At the top of a folding deck chair's back frame, one board joins the two side rails and gives the hand a hold for lifting, reclining and carrying the 5.9 kg chair. The side rails are 500 mm apart. Their round-ended mortises, 28 mm along the rail, 16 across and 20 deep, set the datum line, and a 5 mm peg crosses each joint 8 mm from the rail's face. The side rails end 53.5 mm above the line. Another cross rail's upper edge lies 21 mm below it; a cloth up to 3.3 mm thick passes through the gap, held by a 15 mm rod that presses on the board's lower edge with up to 1.2 kN, square to its face. When the chair folds, a bar comes to rest 77.5 mm above the line. The chair is used wet and with bare hands. Yearly need: 5,000.

A whole hand needs a real opening, so I give the board a round-ended slot of 110 x 25 mm. Its height then follows. The ends are 57 mm high and stay below the tips of the side rails, but at that height only 5.5 mm would remain above the slot. So the top sweeps up to a 73 mm crown, which leaves 21.5 mm over the slot's middle and still clears the folded bar by 20 mm. The lower edge, 16 mm below the line, leaves a 5 mm gap for the cloth.

The rod bends the board through its 22 mm thickness: 1,200 x 500 / 8 over about 3,490 mm3, at the slot, is 21 MPa. Teak breaks at about 97.

The tenons, 27.9 x 15.9 x 19.5 mm and drilled 5.1 for the pegs, are cut while the blank is still a straight strip that clamps easily. Then the crown and slot are routed, and their edges rounded to R5 for the hand and the cloth.

The model, in OpenSCAD:

```openscad
/* Head rail. */

$fn = 96;

WIDTH = 600;  // over the prop arms
THICK = 24;  // of all side rails
GAP = 2;  // between neighbouring frames
PROP_INSIDE = WIDTH - 2 * THICK;
BACK_INSIDE = PROP_INSIDE - 2 * (GAP + THICK);
CROSS_THICK = 22;
CROSS_R = 5;
WIDE = 32;
HEAD_END = 57;
HEAD_MIDDLE = 73;
CROWN_LENGTH = 140;  // of the convex middle, between two hollow sweeps
GRIP_LENGTH = 110;
GRIP_WIDTH = 25;
GRIP_AT = 39;
MORTISE_WIDTH = 16;
TENON_LENGTH = 19.5;
SHOULDER = 2;
TENON_PLAY = 0.1;
LEAD_IN = 1;
PEG_HOLE = 5.1;
PEG_AT = 8;  // from the shoulder

SWEEP_STEPS = 24;  // facets along each arc of the outline
ROUND_STEPS = 12;  // facets across each rounded edge
eps = 0.01;

function mortise_size(width) = [width - 2 * SHOULDER, MORTISE_WIDTH];

function tenon_size(width) = [for (size = mortise_size(width)) size - TENON_PLAY];

// The two tenons of a cross rail, each drilled for its peg.
module tenons(width, span) {
    size = tenon_size(width);
    for (end = [0, 1])
        mirror([0, 0, end])
            translate([0, 0, span / 2])
                difference() {
                    hull()
                        for (side = [-1, 1])
                            translate([side * (size[0] - size[1]) / 2, 0, -eps]) {
                                cylinder(h = TENON_LENGTH - LEAD_IN + eps, d = size[1]);
                                cylinder(h = TENON_LENGTH + eps, d = size[1] - 2 * LEAD_IN);
                            }
                    translate([0, 0, PEG_AT])
                        rotate([90, 0, 0])
                            cylinder(h = 2 * MORTISE_WIDTH, d = PEG_HOLE, center = true);
                }
}

// Rounded edge across the thickness, from +y to -y, as [inset, y].
rounded_edge = [
    for (side = [1, -1], i = [0 : ROUND_STEPS])
        let (a = 90 * (side > 0 ? i : ROUND_STEPS - i) / ROUND_STEPS)
            [CROSS_R * (1 - sin(a)),
             side * (CROSS_THICK / 2 - CROSS_R + CROSS_R * cos(a))]
];

// Head rail about the line of its tenons, all but the shoulders rounded.
module head_body() {
    half = BACK_INSIDE / 2;
    low = -WIDE / 2;
    end = low + HEAD_END;
    blend = low + HEAD_MIDDLE - (HEAD_MIDDLE - HEAD_END) * CROWN_LENGTH / BACK_INSIDE;
    // a hollow sweep leaves the end of the rail square to it
    run = half - CROWN_LENGTH / 2;
    slope = atan2(blend - end, run);
    bend = 2 * slope;
    hollow_r = run / sin(bend);
    crown_r = CROWN_LENGTH / 2 / sin(bend);

    // upper edge as [z, x, angle of its normal]
    top = concat(
        [for (i = [0 : SWEEP_STEPS])
            let (a = bend * i / SWEEP_STEPS)
                [-half + hollow_r * sin(a), end + hollow_r * (1 - cos(a)), -a]],
        [for (i = [1 : SWEEP_STEPS - 1])
            let (a = bend * (2 * i / SWEEP_STEPS - 1))
                [crown_r * sin(a), low + HEAD_MIDDLE - crown_r * (1 - cos(a)), a]],
        [for (i = [0 : SWEEP_STEPS])
            let (a = bend * (1 - i / SWEEP_STEPS))
                [half - hollow_r * sin(a), end + hollow_r * (1 - cos(a)), a]]
    );

    // one ring of points around the rail at each point of the upper edge
    n = 2 * len(rounded_edge);
    last = len(top) - 1;
    points = [
        for (t = top, lower = [false, true], p = rounded_edge)
            lower
                ? [low + p[0], -p[1], t[0]]
                : [t[1] - p[0] * cos(t[2]), p[1], t[0] - p[0] * sin(t[2])]
    ];
    faces = concat(
        [[for (j = [n - 1 : -1 : 0]) j]],
        [for (i = [0 : last - 1], j = [0 : n - 1])
            let (a = i * n + j, b = i * n + (j + 1) % n)
                for (face = [[a, b, b + n], [a, b + n, a + n]])
                    face],
        [[for (j = [0 : n - 1]) last * n + j]]
    );
    polyhedron(points = points, faces = faces, convexity = 4);
}

// Half of the section through the grip hole, flared at both mouths.
module grip_profile() {
    r = GRIP_WIDTH / 2;
    mouth = CROSS_THICK / 2 + eps;
    polygon(concat(
        [[0, mouth], [r + CROSS_R, mouth]],
        [for (p = rounded_edge) [r + p[0], p[1]]],
        [[r + CROSS_R, -mouth], [0, -mouth]]
    ));
}

module grip() {
    straight = GRIP_LENGTH - GRIP_WIDTH;
    translate([-WIDE / 2 + GRIP_AT, 0, 0]) {
        linear_extrude(height = straight, center = true, convexity = 4)
            union() {
                grip_profile();
                mirror([1, 0]) grip_profile();
            }
        for (side = [-1, 1])
            translate([0, 0, side * straight / 2])
                rotate([90, 0, 0])
                    rotate_extrude(convexity = 4)
                        grip_profile();
    }
}

union() {
    difference() {
        head_body();
        grip();
    }
    tenons(WIDE, BACK_INSIDE);
}
```
